The crank turns a gear's rotation into the orbit of two cycloid discs. Measure along its axis from the plane between the discs, positive toward the arm.

- **Discs:** one on each side, in a room from −25 to +25. They swing 2.75 mm in opposite directions on roller sets of 50 mm inner diameter, 23.8 long, that run directly on the crank.
- **Bearings:** tapered, 35 mm bore, inner rings from 27 to 50 on both sides, with a 2 mm washer inside each.
- **Gear:** 16 mm wide, from −70 to −86, with a 17 tooth spline, 28 × 1.5, to be held both ways.

The blind bore at the arm's end stops at +55; the frame begins at −97. The gear brings 127 Nm at starts, and each disc pushes with about 45 kN. Speed is 600 rpm, in oil. Three cranks must run exactly in step. 9,000 a year.

Rollers run on the crank itself, so the eccentrics must be raceways: 16MnCr5, forged in one piece, carburised and ground. The spline stays soft.

Both eccentrics are 50 mm across, thrown 2.75 mm to opposite sides. A 62 mm collar, 2 mm wide, keeps the roller sets apart. At their outer ends, 0.3 mm undercuts let the wheel finish the 35 mm journals up to the shoulder. In square corners the quench or the discs' load could start a crack, so the undercuts meet both the eccentrics and the journals in a 0.3 mm radius. It ends at 35.0 mm diameter, which clears the washer's 35.3 mm bore.

Three cranks in step need one common reference. A 4 mm index hole in each end, 7 mm off the axis, clocks both throws and the spline in every set-up, and shows the throw at assembly. Centre holes carry the crank for grinding.

Between journal and spline the neck is 21.5 mm, just under the spline's root, so the hob can run out. At 127 Nm it sees 16 × 127,000/(π × 21.5³) = 65 MPa. Two grooves for circlips hold the gear.

The part in CadQuery (millimetres):

```python
"""Crankshaft. z = 37 is the plane between the discs, and +z points toward the arm."""

import math
import cadquery as cq

THROW = 2.75  # eccentricity
MODULE = 1.5
PLANET_TEETH = 85
SPLINE_TEETH = PLANET_TEETH // 5  # five gear teeth to each, so a planet gear is in time however it goes on
SPLINE_D, SPLINE_FIT, SPLINE_PLAY = 28, 0.01, 0.02  # 28 x 1.5 x 17 after DIN 5480 but with deeper teeth, centred on its ground tips; play there and on the flanks
SPLINE_ANGLE = 25  # where the standard has 30 degrees, so crank and gear need tools of their own
TAPER_BORE = 35
ECCENTRIC_D = 50
SHAFT_RING_GROOVE = 26.6
SHAFT_RING_SLOT = 1.6
TIGHT = 0.02  # interference of a bearing's seat: m5 on a shaft, M6 or N6 in a bore
LEAD = 1  # lead-in chamfer
EDGE = 0.5  # broken edge
GEAR_LOW, GEAR_W = -49, 16
GEAR_HIGH = GEAR_LOW + GEAR_W
ROOM_LOW, ROOM_W = 12, 50  # the discs' room between the carrier's halves
ROOM_HIGH = ROOM_LOW + ROOM_W
CRANK_COLLAR_D, CRANK_COLLAR_W, CRANK_FILLET = 62, 2, 0.8
CRANK_MID = ROOM_LOW + ROOM_W / 2
JOURNAL_L, UNDERCUT_W, UNDERCUT_DEEP, UNDERCUT_R = 24, 1.5, 0.3, 0.3  # the radius stays below the journal, clear of the washer
NECK_D, SPLINE_OVER, CENTRE_HOLE_D = 21.5, 4, 5
CENTRE_HOLE_DEEP = CENTRE_HOLE_D / 2 / math.tan(math.radians(30))
INDEX_D, INDEX_R, INDEX_DEEP = 4, 7, 6  # H7 in both ends: clocks every set-up, and shows the throw at assembly


def polar(r, angle):
    return r * math.cos(math.radians(angle)), r * math.sin(math.radians(angle))


def blind_hole(d, depth, sink):
    """The room of a countersunk hole that ends in a drill's point."""
    point = d / 2 * math.tan(math.radians(20))
    return (
        cq.Workplane("XZ")
        .polyline([(0, 0), (sink / 2, 0), (d / 2, (d - sink) / 2), (d / 2, -depth), (0, -depth - point)])
        .close()
        .revolve(360, (0, 0), (0, 1))
    )


def centre_hole():
    """The room of a 60 degree centre, for turning and grinding."""
    return (
        cq.Workplane("XZ")
        .polyline([(0, 0), (CENTRE_HOLE_D / 2, 0), (0, -CENTRE_HOLE_DEEP)])
        .close()
        .revolve(360, (0, 0), (0, 1))
    )


def tooth_half_angle(r, teeth, pressure_angle, thinned):
    """Half the angle that an involute tooth fills at radius r, in degrees."""
    pitch_r, alpha = MODULE * teeth / 2, math.radians(pressure_angle)
    beta = math.acos(min(pitch_r * math.cos(alpha) / r, 1))
    return math.degrees((math.pi * MODULE / 2 - thinned) / (2 * pitch_r) + math.tan(alpha) - alpha - math.tan(beta) + beta)


def toothed(teeth, pressure_angle, thinned, tip_d):
    """Outline of a spur gear or spline, with a tooth on +x."""
    tip, root = tip_d / 2, MODULE * (teeth - 2.5) / 2
    foot = max(root, MODULE * teeth / 2 * math.cos(math.radians(pressure_angle)))
    radii = (foot, (2 * foot + tip) / 3, tip)
    half = [tooth_half_angle(r, teeth, pressure_angle, thinned) for r in radii]
    outline = cq.Workplane("XY").moveTo(*polar(foot, -half[0]))
    for k in range(teeth):
        a, b = 360 * k / teeth, 360 * (k + 1) / teeth
        outline = (
            outline
            .threePointArc(polar(radii[1], a - half[1]), polar(tip, a - half[2]))
            .threePointArc(polar(tip, a), polar(tip, a + half[2]))
            .threePointArc(polar(radii[1], a + half[1]), polar(foot, a + half[0]))
            .threePointArc(polar(root, (a + b) / 2), polar(foot, b - half[0]))
        )
    return outline.close()


def make_crankshaft():
    # The upper eccentric, a spline tooth and both index holes point to +x
    journal, undercut = TAPER_BORE + TIGHT, TAPER_BORE - 2 * UNDERCUT_DEEP
    top, low, spline_top, end = ROOM_HIGH + JOURNAL_L, ROOM_LOW - JOURNAL_L, GEAR_HIGH + SPLINE_OVER, GEAR_LOW - SPLINE_OVER

    teeth = (
        toothed(SPLINE_TEETH, SPLINE_ANGLE, SPLINE_PLAY, SPLINE_D + SPLINE_FIT)
        .extrude(spline_top - end)
        .translate((0, 0, end))
    )
    spline = (
        cq.Workplane("XY", origin=(0, 0, end))
        .circle(SPLINE_D / 2)
        .extrude(spline_top - end)
        .faces("<Z").edges().chamfer(LEAD)
        .intersect(teeth)
    )
    for z in (GEAR_HIGH, GEAR_LOW - SHAFT_RING_SLOT):
        groove = (
            cq.Workplane("XY", origin=(0, 0, z))
            .circle(SPLINE_D)
            .circle(SHAFT_RING_GROOVE / 2)
            .extrude(SHAFT_RING_SLOT)
        )
        spline = spline.cut(groove)

    shaft = (
        cq.Workplane("XZ")
        .moveTo(0, spline_top)
        .lineTo(NECK_D / 2, spline_top)
        .lineTo(NECK_D / 2, low - LEAD)
        .tangentArcPoint((LEAD, LEAD))
        .lineTo(journal / 2 - LEAD, low)
        .lineTo(journal / 2, low + LEAD)
        .lineTo(journal / 2, ROOM_LOW - UNDERCUT_W)
        .lineTo(undercut / 2, ROOM_LOW - UNDERCUT_W)
        .lineTo(undercut / 2, ROOM_HIGH + UNDERCUT_W)
        .lineTo(journal / 2, ROOM_HIGH + UNDERCUT_W)
        .lineTo(journal / 2, top - LEAD)
        .lineTo(journal / 2 - LEAD, top)
        .lineTo(0, top)
        .close()
        .revolve(360, (0, 0), (0, 1))
    )
    collar = (
        cq.Workplane("XY", origin=(0, 0, CRANK_MID))
        .circle(CRANK_COLLAR_D / 2)
        .extrude(CRANK_COLLAR_W / 2, both=True)
    )
    upper = (
        cq.Workplane("XY", origin=(THROW, 0, CRANK_MID))
        .circle(ECCENTRIC_D / 2)
        .extrude(ROOM_W / 2)
        .faces(">Z").edges().chamfer(EDGE)
    )
    lower = (
        cq.Workplane("XY", origin=(-THROW, 0, CRANK_MID))
        .circle(ECCENTRIC_D / 2)
        .extrude(-ROOM_W / 2)
        .faces("<Z").edges().chamfer(EDGE)
    )
    crank = spline.union(shaft).union(collar).union(upper).union(lower)

    crank = (
        crank.edges("%CIRCLE")
        .filter(lambda e: abs(e.radius() - ECCENTRIC_D / 2) < 0.01 and abs(e.Center().z - CRANK_MID) < CRANK_COLLAR_W)
        .fillet(CRANK_FILLET)
    )
    crank = (
        crank.edges("%CIRCLE")
        .filter(lambda e: abs(e.radius() - undercut / 2) < 0.01)
        .fillet(UNDERCUT_R)  # both corners of each undercut, against cracks
    )

    holes = centre_hole().union(blind_hole(INDEX_D, INDEX_DEEP, INDEX_D + EDGE).translate((INDEX_R, 0, 0)))
    return (
        crank
        .cut(holes.translate((0, 0, top)))
        .cut(holes.rotate((0, 0, 0), (1, 0, 0), 180).translate((0, 0, end)))
    )


result = make_crankshaft()
```
